On a two-piece clamp band that holds an underwater thruster in its cradle, this lug stays on a band end for good and sits under the head of an M5 socket screw. From the thruster's axis, the band's outer face lies at 73 mm and the screw's line at 78 mm, square to the plane where the band splits; the lug's foot stands 2 mm from that plane, on a 4 mm thick key which spreads under the screw, and the band is stainless 316 strip 10 mm wide. The screw is drawn to 5 N m, about 5 kN, in fresh water, and we need 400 lugs a year.

The screw force should go straight down into the key and spare the weld that holds the lug to the band, so the lug is a plain block with its hole directly over the key. I mill it from 316, which welds to the band without a mismatch in corrosion.

It is 10 mm wide like the band, with a 5.5 mm clearance hole. The nose ends 5 mm beyond the screw's line and the band lies 5 mm the other way, so at least 2.25 mm of metal stands all round the hole. The 8.5 mm screw head stays within the width, and bears with 5 kN on 33 mm², about 150 MPa.

The back is hollowed to a 73 mm radius. It lies against the band without a gap over its whole 9 mm height, which gives the weld a close joint across the band and down both sides.

CAD program (FreeCAD, mm):

```python
"""Plain lug.

The origin lies on the screw's line, at the lug's foot; Z points to the screw's head.
The thruster's axis runs along Y, at x = -78 and z = -2.
"""

import FreeCAD as App
import Part
from FreeCAD import Vector

BOND = 0.05
BAND_W = 10
BAND_T = 1.5
BAND_GAP = 4
LUG_R, LUG_H, LUG_NOSE, BAND_SCREW = 78, 9, 5, 5
BAND_SEAT_D = 140.5
STRIP_T = 1.5
STRIP_SQUEEZE = 0.3
STRIP_R = BAND_SEAT_D / 2 - STRIP_SQUEEZE
BAND_R = STRIP_R + STRIP_T + BOND
hole = BAND_SCREW + 0.5

part = Part.makeBox(3 * LUG_NOSE, BAND_W, LUG_H, Vector(-2 * LUG_NOSE, -BAND_W / 2, 0))
band = Part.makeCylinder(
    BAND_R + BAND_T, 2 * BAND_W, Vector(-LUG_R, -BAND_W, -BAND_GAP / 2), Vector(0, 1, 0)
)
part = part.cut(band)
part = part.cut(Part.makeCylinder(hole / 2, LUG_H + 2, Vector(0, 0, -1)))

result = part
Part.show(result)
```
